Seven lines enter a robot's hollow forearm through a Ø40 hole in an as-cast wall: two air hoses of 8 mm and cables of 6.5, 6.5, 6, 5.5 and 5.5 mm. A plastic liner in the hole guides them; its mouth is Ø31.4 and lies 1 mm behind the wall's face. Design the closure that keeps dust and splashes out (IP54) and holds the lines still while they twist further inside. They arrive as a close bundle, one in the middle and six round it on a 15 mm circle, with plugs on the cables' wrist ends; the other ends are bare, and are drawn through the arm before the closure goes on. The wall has four M4 threads on a 60 mm circle, and two steel half rings with a Ø36 opening press on the closure. A motor's seat begins 36.7 mm from the centre. 300 robots a year use one each.

The wall is rough and the lines differ in size, so a soft disc does both sealing jobs. It is 6 mm NBR, laser cut, which needs no mould for 300 a year.

Ø72 covers the screw circle and stays 0.7 mm short of the motor's seat. Four Ø4.5 holes take the screws.

Each line gets a hole of its own diameter. In the bundle's own spacing, a hose and a 6.5 mm cable would leave 7.5 − 7.25 = 0.25 mm of rubber between them. I spread the pattern by 1.4, to a 21 mm circle, and the thinnest web becomes 3.25 mm. The outermost edges then lie on Ø29, well inside the rings' Ø36 opening and 1.2 mm inside the liner's mouth.

The plugs can't pass these holes, and the bare ends are already drawn through the arm. The disc is cut whole, and the fitter slits it with a knife from each hole to the rim to lay the lines in.

CAD program (build123d, mm):

```python
"""Elbow bush."""

import math
from typing import NamedTuple
from build123d import *

CLEAR = {3: 3.4, 4: 4.5, 5: 5.5, 6: 6.6, 8: 9, 10: 11, 12: 13.5}
CUT = Mode.SUBTRACT


def polar(radius, degrees, at=(0, 0)):
    return at[0] + radius * math.cos(math.radians(degrees)), at[1] + radius * math.sin(math.radians(degrees))


def circle(pcd, count, at=(0, 0), start=None):
    """A bolt circle; it straddles the centre lines unless start is given."""
    return [polar(pcd / 2, (180 / count if start is None else start) + 360 * k / count, at) for k in range(count)]


def machine(*features):
    for feature in features:
        feature.cut()


ELBOW_BUSH_BOLTS = circle(60, 4)
BUSH_THICK = 6


class Blank(NamedTuple):
    """Sheet that is cut flat: its outline, round holes (diameter, spots) and other openings, all as sketches on z = 0."""
    thickness: float
    edge: object
    holes: list = ()
    openings: list = ()

    def sketch(self):
        with BuildSketch() as flat:
            add(self.edge)
            for d, spots in self.holes:
                with Locations(*spots):
                    Circle(d / 2, mode=CUT)
            for opening in self.openings:
                add(opening, mode=CUT)
        return flat.sketch


def disc(d):
    with BuildSketch() as sketch:
        Circle(d / 2)
    return sketch.sketch


def flat_piece(blank, *features):
    with BuildPart() as piece:
        extrude(blank.sketch(), blank.thickness)
        machine(*features)
    return piece.part


ELBOW_BUSH_D, SPREAD, LAY = 72, 1.4, circle(15, 6)  # a bush's holes lie as the cables do in their bundle, spread by this factor


class Core(NamedTuple):
    """A cable or hose, and its place in the close-packed bundles of the base, the upper arm and the forearm."""
    d: float
    base: tuple
    arm: tuple = None
    forearm: tuple = None


CABLES = {
    "J1 power": Core(10, (10.8, 3.6)), "J1 encoder": Core(5.5, (12.7, -4.7)), "J2 power": Core(10, (5.2, -10.1)), "J2 encoder": Core(5.5, (-1.8, -13.4)),
    "J3 power": Core(10, (-8.1, -7.5), (7.7, -3.3)), "J3 encoder": Core(5.5, (-13.5, -1.9), (3.7, -10)), "J4 power": Core(6.5, (6.9, 11), (-5, 8.8)), "J4 encoder": Core(5.5, (1.4, 13.6), (-10.1, 3.3)),
    "J5 power": Core(6.5, (0.3, 7.7), (-4.2, 2.4), LAY[5]), "J5 encoder": Core(5.5, (3.1, 2.4), (1.1, 5.2), LAY[4]), "J6 power": Core(6.5, (-0.8, -2.8), (7.8, 4.9), LAY[3]), "J6 encoder": Core(5.5, (5.9, -2.4), (4.2, 9.7), (0, 0)),
    "user": Core(6, (-4, 2.8), (-0.2, -2.5), LAY[1]), "air 1": Core(8, (-6.4, 10.6), (-8.8, -3.3), LAY[2]), "air 2": Core(8, (-11.5, 4.5), (-3, -8.9), LAY[0])}
spread = lambda seat: (SPREAD * seat[0], SPREAD * seat[1])


def elbow_bush_blank():
    """It closes the liner's mouth, and so the forearm; the fitter's slits are not drawn"""
    return Blank(BUSH_THICK, disc(ELBOW_BUSH_D), [(CLEAR[4], ELBOW_BUSH_BOLTS), *[(core.d, [spread(core.forearm)]) for core in CABLES.values() if core.forearm]])


result = flat_piece(elbow_bush_blank())
```
